- Carries the oval cam of a strain-wave reducer on the motor shaft. Depths run from the cam's front face.
- Motor shaft: 8 mm, key 2 x 2 to DIN 6885, entering from the front. A shoulder in front and an end screw with washer behind clamp the part lengthwise. The key must line up with the cam's long axis.
- Cam: 17 mm bore, 5 mm thick; four M3 screws on a 24.5 circle at 45° to the key, with tips at depth 8; two 5.3 mm holes on 23.5, at 90° to the key, which must stay open for a puller and grease.
- Ball bearing on the cam: inner ring of 33 bore and 34.8 outside, rear face at depth 4.9. It must not slide off backwards.
- Plastic ball cage: 36 to 40 mm diameter, rear face at depth 5.75. It needs a stop behind it, with some play.
- Room: 42 mm diameter, 10 mm deep.
- 1.36 N m at most, 3,500 rpm. 6,000 a year.

One turned piece of C45 can centre the cam, drive it, and stop both bearing and cage.

The 16.994 mm spigot fills the cam's bore over its full 5 mm and is turned true to the 8 H7 shaft bore. Behind it a 34 mm flange shuts the bearing's inner ring in with 0.1 mm of play. A 38 mm rim follows at depth 6.25, which gives the cage 0.5 mm before it touches.

Flange and rim together are 3 mm thick, and that is the thread length for the four M3 screws. The total length is 8 mm, so the screw tips don't stand out at the rear.

The keyway is broached right through. At 1.36 N m the key sees 340 N on about 7 x 0.8 mm, or 61 MPa, so C45 needs no hardening.

The 5.3 mm holes continue those of the cam, with a 0.8 mm chamfer at the rear.

CAD program (CadQuery, mm):

```python
"""Hub. The motor shaft holds it lengthwise, between its shoulder and an end screw with a washer, and so sets the depth of the wave generator within 0.2."""

from math import cos, radians, sin
import cadquery as cq

EDGE, SMALL_EDGE = 0.3, 0.15
PILOT_PLAY = 0.006
BALL_CIRCLE = 38
BEARING_W = 4.5
CAGE_BACK = 3.1
LIP_T = 0.4
CAM_T = 5
HUB_D, HUB_L = 17, 8
HUB_SPIGOT = HUB_D - PILOT_PLAY
SHAFT_D, KEY_W, KEY_DEPTH = 8, 2, 1  # bore 8 H7 for the motor shaft, with a DIN 6885 key 2 x 2
SHAFT_LEAD_IN, BORE_EDGE = 0.3, 0.7  # at the front, where the motor shaft enters, and at the rear
HUB_FLANGE_D = 34  # the flange shuts the bearing's inner ring in against the cam's front lip, which is LIP_T thick
CAGE_STOP_D, CAGE_STOP_GAP = BALL_CIRCLE, 0.5  # a rim that keeps the cage on the balls
CAGE_STOP_Z = -LIP_T - BEARING_W / 2 - CAGE_BACK - CAGE_STOP_GAP
HUB_SCREW_CIRCLE, HUB_SCREWS, HUB_SCREW_ANGLE = 24.5, 4, 45
HUB_SCREW_M = 3
PULLER_CIRCLE, PULLER_HOLE, PULLER_ANGLES = 23.5, 5.3, (90, 270)  # a puller's hooks and the grease pass through cam and hub
PULLER_EDGE = 0.8  # at the rear


def polar(r, angle):
    return r * cos(radians(angle)), r * sin(radians(angle))


def spread(count, start=0):
    return [start + 360 * k / count for k in range(count)]


def on_circle(d, angles):
    return [polar(d / 2, a) for a in angles]


HUB_SCREW_PLACES = on_circle(HUB_SCREW_CIRCLE, spread(HUB_SCREWS, HUB_SCREW_ANGLE))
PULLER_PLACES = on_circle(PULLER_CIRCLE, PULLER_ANGLES)


def disc(d, z0, z1):
    """A step of a turned piece, between two places on its axis."""
    return cq.Workplane("XY", origin=(0, 0, z0)).circle(d / 2).extrude(z1 - z0)


spigot = disc(HUB_SPIGOT, 0, -CAM_T).edges(">Z").chamfer(SMALL_EDGE)
flange = disc(HUB_FLANGE_D, -CAM_T, CAGE_STOP_Z)
cage_stop = disc(CAGE_STOP_D, CAGE_STOP_Z, -HUB_L).edges("%CIRCLE").chamfer(EDGE)
keyway = cq.Workplane("XY", origin=(0, 0, -HUB_L)).box(
    SHAFT_D / 2 + KEY_DEPTH, KEY_W, HUB_L, centered=(False, True, False)
)

hub = (
    spigot.union(flange)
    .union(cage_stop)
    .pushPoints([(0, 0)])
    .hole(SHAFT_D)
    .faces(">Z")
    .edges(cq.selectors.RadiusNthSelector(0))
    .chamfer(SHAFT_LEAD_IN)
    .faces("<Z")
    .edges(cq.selectors.RadiusNthSelector(0))
    .chamfer(BORE_EDGE)
    .cut(keyway)
    .pushPoints(HUB_SCREW_PLACES)
    .hole(HUB_SCREW_M)
    .pushPoints(PULLER_PLACES)
    .hole(PULLER_HOLE)
    .faces("<Z")
    .edges(cq.selectors.RadiusNthSelector(1))  # the puller holes, next in size after the screw holes
    .chamfer(PULLER_EDGE)
)

result = hub
```
